Aramid yarn and a cable jacket must be fixed to a zinc anchor so that the yarn holds 90 N. The anchor's barrel is 3.6 across; measured from its front end, it has grooves 0.15 deep and 0.8 wide at 1.2, 2.7 and 4.2, and ends at 5.7. A 2.5 mm stem follows from 6.4 to 10.7, and the jacket, 0.4 thick, is pulled over it. The cable is 3.0 across, and this part is threaded on before the anchor is fixed. A rubber boot later slides over it and through a 5.8 mm hole in the housing, so it should stay under 4.8 across. There are 200,000 joints a year.

One ring does both jobs: its front grips the yarn on the barrel, and its rear grips the jacket on the stem. Copper is soft enough to follow the grooves without cracking or springing back much, and a plain length cut from tube needs no tool of its own.

The wall is 0.4, so the crimped ring is 4.5 across over the barrel, still under 4.8, and leaves 0.65 all round for the boot in the 5.8 mm hole. It covers the barrel from 0.2 on, dips into all three grooves with the yarn, then necks down between 6.2 and 7.2. Over the stem it is 3.8 across outside and 3.0 inside, which leaves 0.25 for the jacket and the yarn that runs under it.

A bore of the barrel's own 3.6 leaves no room for the yarn. The cable stretches by 0.2% at 90 N, which takes about 0.45 mm² of aramid at 100 GPa; spread round the barrel, that is 0.04 thick if solid, and about 0.05 with the gaps between its filaments. The bore there, grooves included, is therefore 0.1 wider than the barrel, 3.7 between the grooves. The boot's bore is drawn for a ring 4.4 across, so its designer is asked to open it by 0.1 over the barrel. Round the thinner stem the same yarn is about 0.07 thick, so the jacket there is squeezed from 0.4 to about 0.18, which may cut it.

It ends at 10.2, half a millimetre before the stem does, so the jacket is backed under the whole crimp. The 90 N hold has to be proved by pull tests, and the crimped jacket checked for cuts.

The part in CadQuery (millimetres):

```python
"""Crimp ring, drawn as crimped; it is cut as plain tube.

y runs along the cable's axis toward the cable, and the front end of the anchor's barrel lies at y = 65.8.
"""

import cadquery as cq

barrel_d = 3.6
yarn = 0.05  # thickness of the aramid, spread round the barrel
groove_ys = (67, 68.5, 70)
stem_d = 2.5
jacket_crimped = 0.25
ring_y, ring_wall, ring_step, ring_end = 66, 0.4, 72, 76

on_yarn = barrel_d / 2 + yarn
grooves = [(on_yarn - depth, y + dy) for y in groove_ys for depth, dy in ((0, -0.4), (0.15, -0.2), (0.15, 0.2), (0, 0.4))]

on_jacket = stem_d / 2 + jacket_crimped
inside = [(on_yarn, ring_y), *grooves, (on_yarn, ring_step), (on_jacket, ring_step + 1), (on_jacket, ring_end)]
ring = (
    cq.Workplane("XY")
    .polyline([*inside, *[(r + ring_wall, y) for r, y in reversed(inside)]])
    .close()
    .revolve(360, (0, 0, 0), (0, 1, 0))
)

result = ring
```
